- One side wall of a hanging robot's tail car, sealed to IP65, with the emergency stop in it.
- X from the tail's end, Y from the mid-plane, Z from the keel.
- Outside: Y 125 beside the end face, bulging to 154 at Z 160 further on.
- Bonded to the belly along its edge at (Y 118, Z 16) and on a lap of the belly, which stands 0.15 mm behind the wall from X 72 to 362 and up to Z 32; to the end panel at Y 115, and at X 364 to 376 over a tongue whose face lies 4.15 mm inside the outside.
- Deck: underside at Z 202, M4 screws from above at X 232 and 295, Y 98.5, with a foam strip at Y 88.5 to 93.5.
- Stop button: hole 22.3 mm at X 47, Z 185; head 45 mm across, standing 24 above its seat, struck with the palm. It may not stand out past the body's widest part.
- Two trim plates, 3 mm thick, are bonded on from X 102 onward; the larger runs on across the joint at X 376 to X 405.
- 50 a year.

The stop button shapes this panel. Its seat lies at Y 116, so the head ends at 140, 14 mm inside the body's widest part. The recess opens toward its rim with sloping sides, which gives the hand room. Low down and away from the end face the outside already slopes outward from Y 125, so the recess's rim has a corner radius of 48 mm and ends just short of that slope. With 24 mm the recess would run up to 9 mm in under it, which would leave a sharp lip 38 mm long beside the stop.

The wall is 4 mm thick, and a recess 9 mm deep would break through it. So the inside is filled behind the recess, and at least 4 mm stand under the button for its nut to clamp on.

I sinter the panel from PA12 and paint it. Filled wall, ledge and recess come out of one build, with no mould for 50 pieces a year.

Along the belly the seam leans inward by 30°, so both panels end in a blunt edge and not in a feather. The ledge under the deck is 12 mm high, with two M4 inserts and a 2 mm groove for the foam. The trim plates sit in pockets 1.5 mm deep with 0.3 mm of play, which leaves 2.5 mm of wall.

CAD program (build123d, mm):

```python
"""Near tail side."""

import math
from functools import cache
from build123d import *

UP, DOWN, FORE, AFT, FAR, NEAR = map(Vector, [(0, 0, 1), (0, 0, -1), (-1, 0, 0), (1, 0, 0), (0, 1, 0), (0, -1, 0)])
SIDES = (1, -1)
ON_FLOOR = (Align.CENTER, Align.CENTER, Align.MIN)
INSERT_HOLE = {3: 4, 4: 5.6, 6: 8}  # for knurled heat-set inserts
CAR_A = 480
CAR_B = 508
DRIVE_X = 378
HITCH_Z = 102
DECK_Z, SHOULDER_Z, BELLY_Z = 210, 272, 7
SHOULDER, CREASE, WIDEST, WAIST = (124, SHOULDER_Z), (151, DECK_Z), (154, 160), (151.5, 101)
STEP, KNEE, BILGE = (146, 90), (135, 47), (118, 16)
KEEL_KNEE, KEEL_BILGE = (146.5, 58), (121, 10)
NOTCH, NOTCH_X = [(150, 57.5), (139.5, 55.5), (137, 47), (128, 24.5), (150, 24)], 98
KEEL_EDGE = [(140, -7), (284, STEP[1])]  # (x, z): the slanting step behind the keel
SWEEP_FACET = [(KEEL_EDGE[1][0], *WAIST), (110, 146.4, 58), (230, 139.5, 55.5)]
NOSE_Y, CHIN, KEEL_X, NOSE_R = 125, (16, 38), 88, 4
FIN_FOOT_X, FIN_TOP_X, FIN_INSIDE = 180, 272, (122, 114)
LEDGE_FACET = [(9, NOSE_Y, 108), (152, NOSE_Y, DECK_Z), (FIN_FOOT_X, *CREASE)]
CORNER_FACET = [(9, NOSE_Y, 108), (76, 153, 131), (76, 147.5, 65)]
KNEE_FACET = [(76, 147.7, 65), (NOTCH_X, 146.3, 57), (58, 140, 47)]
END_TAPER, END_INSET = 31, 6
KEEL_PAD = (80, 150, 47, 2)  # a flat under the belly, clear of this panel: from x, to x, half width, height
WALL, FACE_WALL, SEAM = 4, 7, 0.2
RIM_LENGTH, RIM_INSET, LEDGE_Y, LEDGE_Z = 8, 20, 87, 190  # the shells' flanges
REBATE = (115, 44)  # each shell is bonded along its creases from flat panels, which are cheaper to print
MITRE = 30  # from the bilge the seam leans inward by this angle, so that belly and side both end in a blunt edge
SHELL_DROP, SHELL_RAMP, SHELL_FLOAT = 2, 10, 2  # a shell slides on low, clear of its gasket, and a ramp lifts it at the last; only its rim sets it lengthwise
WAIST_X = 376
LEAN = math.atan2(CHIN[0], DECK_Z - CHIN[1])
END_FACE = Plane((DECK_Z * math.tan(LEAN), 0, 0), x_dir=NEAR, z_dir=(-math.cos(LEAN), 0, -math.sin(LEAN)))
BADGE, BADGE_R = [(405, 205), (274, 205), (208, 123), (405, 123)], 6
INSET, INSET_R = [(206, 180), (187, 180), (102, 123), (177, 123)], 5
BADGE_SUNK = 1.5
BADGE_PROUD = 1.5
BUTTON_AT = (47, 185)
BUTTON_FLOOR = 116
BUTTON_HOLE = 22.3
BUTTON_RECESS = [(77, 158), (90, 143)]  # the corner of its floor, and of its rim
DECK_T, DECK_Y, DECK_FROM, DECK_TONGUE = 8, 106, 58, 12
DECK_UNDER = DECK_Z - DECK_T
GASKET_T, GASKET_GROOVE = 3, 2  # self-adhesive closed-cell EPDM foam, squeezed by a third
RIM_GASKET, DECK_GASKET = (11, 17), (88.5, 93.5)
SHELL_SCREW_Y, SHELL_SCREW_X, SHELL_SCREW_END = 98.5, (232, 295), 20
YOKE_L = 100
YOKE_FROM = DRIVE_X - YOKE_L / 2


def facing(at, way, x=None):
    """The place of a round piece: its origin at a point, its Z along a way."""
    return Location(Plane(origin=at, z_dir=way, x_dir=x))


def both_sides(half):
    """A symmetric outline from its right half."""
    return [*half, *[(-a, b) for a, b in reversed(half) if a]]


def polygon(points, plane=Plane.XY, radius=0):
    area = sum(a[0] * b[1] - b[0] * a[1] for a, b in zip(points, [*points[1:], points[0]]))
    with BuildSketch(plane) as sketch:
        Polygon(*(points if area > 0 else points[::-1]), align=None)
        if radius:
            fillet(sketch.vertices(), radius)
    return sketch.sketch


def rectangle(xs, ys, plane=Plane.XY, radius=0):
    return polygon([(xs[0], ys[0]), (xs[1], ys[0]), (xs[1], ys[1]), (xs[0], ys[1])], plane, radius)


def level(z):
    return Plane.XY.offset(z)


def flank(y):
    """The plane across Y at y, with (x, z) on it."""
    return Plane.XZ.offset(-y)


def station(x):
    """The plane across X at x, with (y, z) on it."""
    return Plane.YZ.offset(x)


def block(xs, ys, zs, radius=0, mode=Mode.ADD):
    extrude(rectangle(xs, ys, level(zs[0]), radius), zs[1] - zs[0], dir=UP, mode=mode)


def rod(at, way, d, length, mode=Mode.ADD):
    with Locations(facing(at, way)):
        Cylinder(d / 2, length, align=ON_FLOOR, mode=mode)


def turning(*steps):
    """Half section of a round piece about Z, from corners (diameter, z) or (diameter, z, chamfer)."""
    points, line = [Vector(s[0] / 2, s[1]) for s in steps], []
    for k, (point, step) in enumerate(zip(points, steps)):
        beside = points[k - 1], points[(k + 1) % len(points)]
        line += [point + (other - point).normalized() * step[2] for other in beside] if len(step) > 2 else [point]
    return polygon([(p.X, p.Y) for p in line], Plane.XZ)


def sink(points, out, *steps):
    """Holes whose mouths lie at points and face out; steps are (diameter, depth)."""
    with BuildPart(mode=Mode.PRIVATE) as tool:
        revolve(turning((0, 0), *[(d, -depth) for d, depth in steps], *[(0, -steps[-1][1])] * (steps[-1][0] > 0)), Axis.Z)
    with Locations(*[facing(p, out) for p in points]):
        add(tool.part, mode=Mode.SUBTRACT)


def drilled(points, out, d, depth):
    sink(points, out, (d, 0), (d, depth))


def insert_holes(points, out, screw, length):
    drilled(points, out, INSERT_HOLE[screw], length + 1)


@cache
def flank_arc():
    """Centre and radius of the body's curved side."""
    arc = Edge.make_three_point_arc(CREASE, WIDEST, WAIST)
    return arc.arc_center, arc.radius


def flank_y(z):
    centre, radius = flank_arc()
    return centre.X + math.sqrt(radius**2 - (z - centre.Y) ** 2)


def body_section(x, inset=0, keel=False, below=None):
    """The body across X: sloping shoulders, curved sides, a step, and a crowned belly."""
    lower = [(flank_y(KEEL_KNEE[1]), KEEL_KNEE[1]), KEEL_BILGE] if keel else [WAIST, STEP, KNEE, BILGE]
    with BuildSketch(station(x)) as sketch:
        with BuildLine():
            for s in SIDES:
                Line((s * SHOULDER[0], SHOULDER_Z), (s * CREASE[0], DECK_Z))
                ThreePointArc(*[(s * y, z) for y, z in (CREASE, WIDEST, lower[0])])
                Polyline(*[(s * y, z) for y, z in lower])
            Line(SHOULDER, (-SHOULDER[0], SHOULDER_Z))
            ThreePointArc(lower[-1], (0, 0 if keel else BELLY_Z), (-lower[-1][0], lower[-1][1]))
        make_face()
        if inset:
            offset(amount=-inset, kind=Kind.INTERSECTION)
        if below:
            Rectangle(400, 2 * below, mode=Mode.INTERSECT)
    return sketch.sketch


def outside_of(facet, side, inset=0):
    """All that lies outside the plane through three points, on one side of the body."""
    a, b, c = (Vector(x, side * y, z) for x, y, z in facet)
    normal = (b - a).cross(c - a).normalized()
    normal *= math.copysign(1, normal.Y * side)
    return Solid.make_box(1600, 1600, 400, Plane(a - normal * inset, z_dir=normal).shift_origin(a - normal * inset)).moved(
        Location(Plane(a, z_dir=normal).from_local_coords((-800, -800, 0)) - a))


def carve_nose(inset=0, face=0):
    """Cuts the end face, chin, corner facets, ledges, fins and the channel between them."""
    top, far = DECK_Z - inset, 200
    slope = CHIN[1] / (KEEL_X - CHIN[0])
    lift, fin = inset * math.hypot(1, slope), inset * math.hypot(FIN_TOP_X - FIN_FOOT_X, SHOULDER_Z - DECK_Z) / (SHOULDER_Z - DECK_Z)
    split(bisect_by=END_FACE.offset(-face), keep=Keep.BOTTOM)
    extrude(polygon([(0, KEEL_X * slope + lift), (KEEL_X + 20, -20 * slope + lift), (0, -20)], Plane.XZ), far, both=True, mode=Mode.SUBTRACT)
    rise = (FIN_TOP_X - FIN_FOOT_X) / (SHOULDER_Z - DECK_Z)
    extrude(polygon([(-1, top), (FIN_FOOT_X + fin - inset * rise, top), (FIN_TOP_X + fin + 10 * rise, SHOULDER_Z + 10), (-1, SHOULDER_Z + 10)], Plane.XZ), far, both=True, mode=Mode.SUBTRACT)
    lean = (FIN_INSIDE[0] - FIN_INSIDE[1]) / (SHOULDER_Z - DECK_Z)
    extrude(polygon(both_sides([(FIN_INSIDE[0] + inset, top), (FIN_INSIDE[1] + inset - 10 * lean, SHOULDER_Z + 10)]), station(-1)), 2 * CAR_B, dir=AFT, mode=Mode.SUBTRACT)
    for s in SIDES:
        beside = Solid.make_box(FIN_TOP_X, 60, top, Plane((-1, s * (NOSE_Y - inset + 30) - 30, 0)))
        add(beside & outside_of(LEDGE_FACET, s, inset), mode=Mode.SUBTRACT)
        add(outside_of(CORNER_FACET, s, inset), mode=Mode.SUBTRACT)


@cache
def skin(length):
    """A car's outside as one solid."""
    taper = length - END_TAPER
    with BuildPart(mode=Mode.PRIVATE) as behind_keel:
        extrude(polygon([*KEEL_EDGE, (KEEL_EDGE[1][0], 120), (length, 120), (length, KEEL_EDGE[0][1])], Plane.XZ), 170, both=True)
    with BuildPart() as hull:
        extrude(body_section(0, keel=True), taper, dir=AFT)
        for s in SIDES:  # the notch above the keel, and the facet that sweeps up from it
            extrude(polygon([(s * y, z) for y, z in NOTCH], station(NOTCH_X)), length, dir=AFT, mode=Mode.SUBTRACT)
            reach = Solid.make_box(KEEL_EDGE[1][0] - NOTCH_X, 60, 60, Plane((NOTCH_X, s * 150 - 30, NOTCH[1][1] - 1)))
            add((reach & outside_of(SWEEP_FACET, s)) - behind_keel.part, mode=Mode.SUBTRACT)
        with BuildPart(mode=Mode.SUBTRACT):  # behind the keel the lower side steps in
            add(behind_keel.part)
            flare = Vector(WAIST) * 3 - Vector(STEP) * 2
            with BuildSketch(station(0)):
                with BuildLine():
                    Polyline(*both_sides([BILGE, KNEE, STEP, (flare.X, flare.Y)]))
                    ThreePointArc(BILGE, (0, BELLY_Z), (-BILGE[0], BILGE[1]))
                make_face()
            extrude(amount=length, dir=AFT, mode=Mode.SUBTRACT)
        loft([body_section(taper), body_section(length, END_INSET)], ruled=True)
        carve_nose()
        for s in SIDES:
            add(outside_of(KNEE_FACET, s), mode=Mode.SUBTRACT)
        on_face = lambda e: all(abs(END_FACE.to_local_coords(Vector(v)).Z) < 0.01 for v in e.vertices())
        on_top = lambda e: all(abs(v.Z - DECK_Z) < 0.01 and abs(abs(v.Y) - NOSE_Y) < 0.01 for v in e.vertices())
        fillet([e for e in hull.edges() if on_top(e) or on_face(e) and e.center().Z > LEDGE_FACET[0][2]], NOSE_R - 1)
        block(KEEL_PAD[:2], (-KEEL_PAD[2], KEEL_PAD[2]), (-1, KEEL_PAD[3]), 4, Mode.SUBTRACT)
    return hull.part


@cache
def room():
    """What a shell leaves free inside, clear of the ledge that carries the deck."""
    with BuildPart() as inside:
        extrude(body_section(0, WALL, below=SHOULDER_Z - 20), CAR_B, dir=AFT)
        carve_nose(WALL, FACE_WALL)
        block((DECK_FROM - SHELL_FLOAT - 2, CAR_B), (-FIN_INSIDE[0] + 12, FIN_INSIDE[0] - 12), (LEDGE_Z, DECK_Z), mode=Mode.SUBTRACT)
    return inside.part


def shell_screws(length):
    return [(x, s * SHELL_SCREW_Y) for x in (*SHELL_SCREW_X, length - SHELL_SCREW_END) for s in SIDES]


def deck_gasket_outline(z, end, room=0):
    """A strip along both ledges and across the front."""
    (inner, outer), front = DECK_GASKET, DECK_FROM + DECK_TONGUE + 2
    return polygon([(end, -outer - room), (front - room, -outer - room), (front - room, outer + room), (end, outer + room),
                    (end, inner - room), (front + outer - inner + room, inner - room), (front + outer - inner + room, room - inner), (end, room - inner)], level(z))


def rim_gasket_outline(x, room=0):
    """A strip round the rim that turns in under the deck, where the deck's gasket butts on it."""
    (outer, inner), top = RIM_GASKET, DECK_UNDER - GASKET_GROOVE + GASKET_T
    with BuildPart(mode=Mode.PRIVATE) as strip:
        extrude(body_section(x, outer - room, below=top + room), 1, dir=AFT)
        extrude(body_section(x, inner + room, below=top + outer - inner - room), 1, dir=AFT, mode=Mode.SUBTRACT)
        block((x, x + 1), (room - DECK_GASKET[0], DECK_GASKET[0] - room), (HITCH_Z, DECK_Z), mode=Mode.SUBTRACT)
    return strip.faces().sort_by(Axis.X)[0]


def hollow(length, start, end, rims):
    """The stretch of a car's skin from start to end, hollowed between rims and opened for the deck."""
    add(skin(length))
    block((start, end), (-200, 200), (-1, 300), mode=Mode.INTERSECT)
    add(room() & Solid.make_box(rims[1] - rims[0], 400, 300, Plane((rims[0], -200, 0))), mode=Mode.SUBTRACT)
    extrude(body_section(KEEL_X + 80, RIM_INSET, below=LEDGE_Z), length, dir=AFT, mode=Mode.SUBTRACT)
    block((DECK_FROM + DECK_TONGUE + 10, length + 20), (-LEDGE_Y, LEDGE_Y), (LEDGE_Z - 2, DECK_Z), mode=Mode.SUBTRACT)
    lip, front = DECK_Z - WALL + 0.2, DECK_FROM - SHELL_FLOAT  # the deck's tongue hooks in under the roof's ramp
    ramp = [(front, lip), (DECK_FROM, lip), (DECK_FROM + SHELL_RAMP, lip + SHELL_DROP), (DECK_FROM + SHELL_RAMP, DECK_Z + 1)]
    extrude(polygon([(front, DECK_UNDER), *ramp, (length, DECK_Z + 1), (length, DECK_UNDER)], Plane.XZ), DECK_Y + 0.3, both=True, mode=Mode.SUBTRACT)
    insert_holes([(x, y, DECK_UNDER) for x, y in shell_screws(length) if start < x < end] or [(length + 50, 0, 0)], UP, 4, 8)


def deck_groove(length):
    extrude(deck_gasket_outline(DECK_UNDER, length, 0.6), GASKET_GROOVE, dir=DOWN, mode=Mode.SUBTRACT)


def rim_groove(x, into):
    extrude(rim_gasket_outline(x, 0.6), GASKET_GROOVE, dir=into, mode=Mode.SUBTRACT)


@cache
def hull(length):
    """A car's shell from its end face to the yoke, or to the waist, before it is cut into panels."""
    with BuildPart() as shell:
        if length == CAR_A:
            end = YOKE_FROM - SEAM
            hollow(length, -1, end, (0, end - RIM_LENGTH))
            rim_groove(end, FORE)
        else:
            hollow(length, -1, WAIST_X, (0, length))
        deck_groove(length)
    return shell.part


@cache
def panel_zones():
    """What belongs to the end panel, which sits in a rebate, and to the belly; the rest is the two sides."""
    edge, top = NOSE_R - 1, (-1, DECK_FROM + DECK_TONGUE + 10)
    slope, lean = CHIN[1] / (KEEL_X - CHIN[0]), math.tan(math.radians(MITRE))
    chin = KEEL_X * slope + WALL * math.hypot(1, slope)
    with BuildPart(mode=Mode.PRIVATE) as mitres:  # they run out on the chin's inner face
        for s in SIDES:
            extrude(polygon([(s * BILGE[0], BILGE[1]), (s * BILGE[0], REBATE[1]), (s * (BILGE[0] - (REBATE[1] - BILGE[1]) * lean), REBATE[1])], station(2 * CHIN[0])), CAR_B, dir=AFT)
        extrude(polygon([(0, 0), (chin / slope, 0), (0, chin)], Plane.XZ), 2 * BILGE[0], both=True, mode=Mode.SUBTRACT)
    with BuildPart() as belly:
        block((0, CAR_B), (-BILGE[0], BILGE[0]), (-1, REBATE[1]))
        add(mitres.part, mode=Mode.SUBTRACT)
    with BuildPart() as end:
        extrude(rectangle((-REBATE[0], REBATE[0]), (0, SHOULDER_Z), END_FACE), FACE_WALL + 1, dir=-END_FACE.z_dir)
        split(bisect_by=level(REBATE[1]), keep=Keep.TOP)  # it stands on the belly's flat edge, between the sides
        extrude(rectangle((-NOSE_Y - 10, NOSE_Y + 10), (0, SHOULDER_Z), END_FACE.offset(1)), edge + 1, dir=-END_FACE.z_dir)
        block(top, (-REBATE[0], REBATE[0]), (LEDGE_Z - 1, SHOULDER_Z))
        block(top, (edge - NOSE_Y, NOSE_Y - edge), (DECK_Z - WALL, SHOULDER_Z))
    return end.part, belly.part


def side_panel(length, side):
    add((hull(length) & Solid.make_box(CAR_B, 200, 300, Plane((-1, 100 * side - 100, -1)))) - panel_zones())


def side_plate(outline, radius, side, sunk, proud, room=0):
    """A plate that follows the curved side."""
    centre, r = flank_arc()
    with BuildPart(mode=Mode.PRIVATE) as plate:
        with BuildSketch(Plane.XZ):
            add(polygon(outline, radius=radius))
            if room:
                offset(amount=room)
        extrude(amount=2 * WIDEST[0], dir=FAR * side)
        rod((0, side * centre.X, centre.Y), AFT, 2 * (r + proud), CAR_B, Mode.INTERSECT)
        rod((0, side * centre.X, centre.Y), AFT, 2 * (r - sunk), CAR_B, Mode.SUBTRACT)
    return plate.part


def badge_recesses():
    for s in SIDES:
        for outline, radius in ((BADGE, BADGE_R), (INSET, INSET_R)):
            add(side_plate(outline, radius, s, BADGE_SUNK, 2 * BADGE_PROUD, 0.3), mode=Mode.SUBTRACT)


def button_recess():
    (floor_x, floor_z), (rim_x, rim_z) = BUTTON_RECESS
    loft([rectangle((-40, floor_x), (floor_z, 260), flank(BUTTON_FLOOR), 12), rectangle((-40, rim_x), (rim_z, 260), flank(NOSE_Y + 0.5), 48)], ruled=True, mode=Mode.SUBTRACT)  # the rim's wide corner ends short of the outward slope, and leaves no sharp lip
    drilled([(BUTTON_AT[0], BUTTON_FLOOR - WALL, BUTTON_AT[1])], FAR, 33, 36)  # room for the nut


rim_x, rim_z = BUTTON_RECESS[1]
with BuildPart() as panel:
    side_panel(CAR_B, 1)
    backing = Solid.make_box(rim_x + WALL, NOSE_Y - BUTTON_FLOOR + 2 * WALL, DECK_Z, Plane((0, BUTTON_FLOOR - WALL, rim_z - WALL)))
    add(room() & backing)  # closes the wall behind the button's recess
    button_recess()
    drilled([(BUTTON_AT[0], NOSE_Y, BUTTON_AT[1])], FAR, BUTTON_HOLE, NOSE_Y - BUTTON_FLOOR + WALL + 1)
    badge_recesses()

result = panel.part
```
